One part that returns seven keys of a toy and closes their contacts.
- Datum: upper face of the circuit board, z = 0, origin under the middle key.
- Keys at (0, 0), (0, ±12.5), (±12.5, 0) and (±16.6, −18.4) mm. Their stems are 2.9 mm across and end at z = 4.0 at rest.
- Stroke 0.6 mm; each key must rest under light preload.
- Under each key the board has an open gold comb, to be bridged by a bought carbon pill, 3.5 × 0.4 mm.
- Four posts, 5 mm across, pass down to the board at (±22, −9) and (±15, 15.5). Ribs beside them end at z = 1.0 and can press on the part.
- The board reaches x = ±27.5 and y = −27 to 28.
- Air must not be trapped under a pressed key.
- Yearly need: 100,000.

Silicone stays springy and can be moulded round the pills, so seven springs and seven contacts become one piece. It is pressed in a shut mould with the pills lying on the core.

The sheet is 1 mm thick and 45 × 44.8 mm, held between the board and the ribs, which touch it without squeezing it. Holes of 5.3 mm locate it on the posts; the two outer ones break through its edge.

Each dome is 4.2 mm high when free, so a stem at 4.0 preloads it by 0.2. The pill hangs 0.8 mm over the board, which leaves the 0.6 mm stroke. It is sunk 0.2 mm into the silicone and stands out by the other 0.2, so carbon touches first. A thin sloping web, 0.55 mm at the top and 0.63 at the foot, does the bending.

Grooves 1.5 mm wide and 0.3 deep run under all seven domes to the sheet's edge and let the air out.

The model, in FreeCAD:

```python
"""Key mat. Seven domes that spring the keys back and carry the carbon pills.
z = 0 is the board's upper face. The middle key stands at y = 6.5, so y here is the brief's y plus 6.5"""

import math
import FreeCAD as App
import Part
from FreeCAD import Vector

BOSS = 5
CROSS_Y = 6.5
FUNCTION_X = 16.6
FUNCTION_Y = -11.9
KEY_TRAVEL = 0.6
ARROW_STEM = 12.5
ARROW_TURNS = (0, 180, 90, 270)  # back, forward, right, left
KEY_SPOTS = [(-ARROW_STEM * math.sin(math.radians(a)), CROSS_Y + ARROW_STEM * math.cos(math.radians(a))) for a in ARROW_TURNS]
KEY_SPOTS += [(0, CROSS_Y), (FUNCTION_X, FUNCTION_Y), (-FUNCTION_X, FUNCTION_Y)]
BOARD_SCREWS = [(22, -2.5), (-22, -2.5), (15, 22), (-15, 22)]
MAT_T, MAT_W, MAT_FRONT, MAT_REAR = 1, 45, -17.8, 27
DOME_D, DOME_H, DOME_TOP, DOME_WEB, PILL_D, PILL_T, PILL_SUNK = 7.8, 4.2, 4.6, 0.55, 3.5, 0.4, 0.2
DOME_PRELOAD, VENT_W, VENT_DEEP = 0.2, 1.5, 0.3  # the domes are drawn free, so far into the keys' stems
PILL_Z = KEY_TRAVEL + DOME_PRELOAD


def turned(points):
    """A profile of (radius, height) revolved about z."""
    corners = [Vector(x, 0, z) for x, z in points]
    face = Part.Face(Part.makePolygon(corners + corners[:1]))
    return face.revolve(Vector(0, 0, 0), Vector(0, 0, 1), 360)


def dome_room():
    """The air under one dome of the mat."""
    r, top, pill = DOME_D / 2, DOME_TOP / 2, PILL_Z + PILL_T
    return turned([(0, 0), (r, 0), (r - 0.1, MAT_T - 0.1), (top + 0.1, DOME_H - 1.6), (top - 0.1, pill - PILL_SUNK), (PILL_D / 2, pill - PILL_SUNK), (PILL_D / 2, pill), (0, pill)])


def mat_vents():
    """Grooves that let the air under each dome out to the mat's edge and back"""
    across = [Part.makeBox(2 * MAT_W, VENT_W, VENT_DEEP, Vector(-MAT_W, y - VENT_W / 2, 0)) for y in (CROSS_Y, FUNCTION_Y)]
    along = Part.makeBox(VENT_W, 2 * MAT_W, VENT_DEEP, Vector(-VENT_W / 2, -MAT_W, 0))
    return along.multiFuse(across).removeSplitter()


r, top = DOME_D / 2, DOME_TOP / 2
dome = turned([(0, MAT_T), (r + DOME_WEB + 0.1, MAT_T), (top + 0.1, DOME_H - 1.05 + DOME_WEB / 2), (top, DOME_H), (0, DOME_H)])
room = dome_room()

mat = Part.makeBox(MAT_W, MAT_REAR - MAT_FRONT, MAT_T, Vector(-MAT_W / 2, MAT_FRONT, 0))
mat = mat.makeFillet(4, [e for e in mat.Edges if e.BoundBox.ZLength > MAT_T / 2])
for x, y in BOARD_SCREWS:
    mat = mat.cut(Part.makeCylinder((BOSS + 0.3) / 2, MAT_T + 2, Vector(x, y, -1)))
mat = mat.multiFuse([dome.translated(Vector(x, y, 0)) for x, y in KEY_SPOTS]).removeSplitter()
for x, y in KEY_SPOTS:
    mat = mat.cut(room.translated(Vector(x, y, 0)))
mat = mat.cut(mat_vents())

result = mat.removeSplitter()
Part.show(result)
```
